Operators shut a collet indexer by pushing a lever with one hand, often wet with coolant. The lever ends in an iron casting, and the handle that screws into it is wanted, 500 a year.

- Mounting: an M10 hole with 15.5 mm of full thread, in a flat end about 21 mm across. This flat is the datum.
- Load: up to 150 N across the handle, either way, 68 mm from the flat.
- Hand: a palm about 85 mm wide must fit, and should neither slide off the end nor run up onto the casting.
- Table: with the lever shut, the handle's axis is 18 mm above the machine table at the flat and rises away from it at 5°. The handle must not touch the table.

The hand bends the joint with 150 N × 68 mm = 10.2 N m. The thinnest place is the 7.8 mm relief behind the thread. If the stud carried everything, the stress there would be 10,200 / 47 mm³, about 220 MPa. Mild steel yields at 235 MPa, which leaves almost nothing; C45 yields above 300 MPa.

Stud and handle are turned from one bar, so there is no second joint to work loose. The stud is 13 mm long and stops short of the end of the thread in the hole. The relief takes its first 3 mm and lets the shoulder pull up flat.

The handle is 98 mm long. A 22 mm collar at the lever end keeps the hand off the casting. Behind it the handle narrows to 18 mm, then swells to 21 mm toward the free end, so a wet hand has something to hold against. About 89 mm is left for the palm, and the end is rounded to 2 mm.

Shut, with the flat at the brief's 18 mm, the collar clears the table by 7 mm and the free end by 16 mm.

That is enough for the handle but not for the fingers round it. Under the palm the gap is only 10 mm next to the collar and 16 mm at the free end, and a finger needs 25 mm (ISO 13854) if it is not to be crushed as the lever shuts. Where the palm begins, even the axis is less than 19 mm up, so a slimmer handle is no cure. The casting's designer is therefore asked to crank the neck so that its flat sits 20 mm higher and 20 mm further out, at the same angle. This puts the axis 38 mm above the table there and leaves 30 mm under the palm next to the collar and 36 mm at the free end. With no collet in, the lever goes a little over 1° past shut before its stop screw holds it. That takes 3 mm next to the collar and 5 mm at the free end, so at least 27 mm is left. Raised without moving out, the neck would strike the knurled ring of the index plate as the lever opens. The cranked neck keeps the same M10 hole and flat end, so the handle below fits it. No indexer should go out with this handle on the straight neck.

CAD program (FreeCAD, mm):

```python
"""Grip."""

import FreeCAD as App
import Part
from FreeCAD import Vector

GRIP_L, GRIP_COLLAR_D, GRIP_COLLAR_L, GRIP_SMALL_D, GRIP_D, GRIP_ROUND = 98, 22, 6, 18, 21, 2
STUD_L = 13
STUD_RELIEF = 3
M10_RELIEF = 7.8


def section(outside, inside=()):
    """Half section of a round piece; both outlines are (diameter, height), from the bottom up."""
    inside = inside or [(0, outside[0][1]), (0, outside[-1][1])]
    points = [Vector(d / 2, 0, z) for d, z in [*outside, *reversed(inside)]]
    return Part.Face(Part.makePolygon(points + points[:1]))


def revolved(half):
    return half.revolve(Vector(0, 0, 0), Vector(0, 0, 1), 360)


def groove(shape, small_d, large_d, start, end):
    ring = revolved(section([(large_d, start), (large_d, end)], [(small_d, start), (small_d, end)]))
    return shape.cut(ring).removeSplitter()


def chamfered(d, length, edge):
    """Outline of a cylinder with both edges broken; a negative edge gives a bore."""
    return [(d - 2 * edge, 0), (d, abs(edge)), (d, length - abs(edge)), (d - 2 * edge, length)]


def level(edges, z):
    return [e for e in edges if all(abs(v.Z - z) < 1e-4 for v in e.Vertexes)]


GRIP_OUTSIDE = [(M10_RELIEF, -STUD_L), (10, 1.1 - STUD_L), (10, 0), *chamfered(GRIP_COLLAR_D, GRIP_COLLAR_L, 1)[:3],
                (GRIP_SMALL_D, GRIP_COLLAR_L + 3), (GRIP_D, GRIP_L - 20), (GRIP_D, GRIP_L)]

grip = revolved(section(GRIP_OUTSIDE))
grip = grip.makeFillet(GRIP_ROUND, level(grip.Edges, GRIP_L))
grip = groove(grip, M10_RELIEF, 10, -STUD_RELIEF, 0)

result = grip
Part.show(result)
```
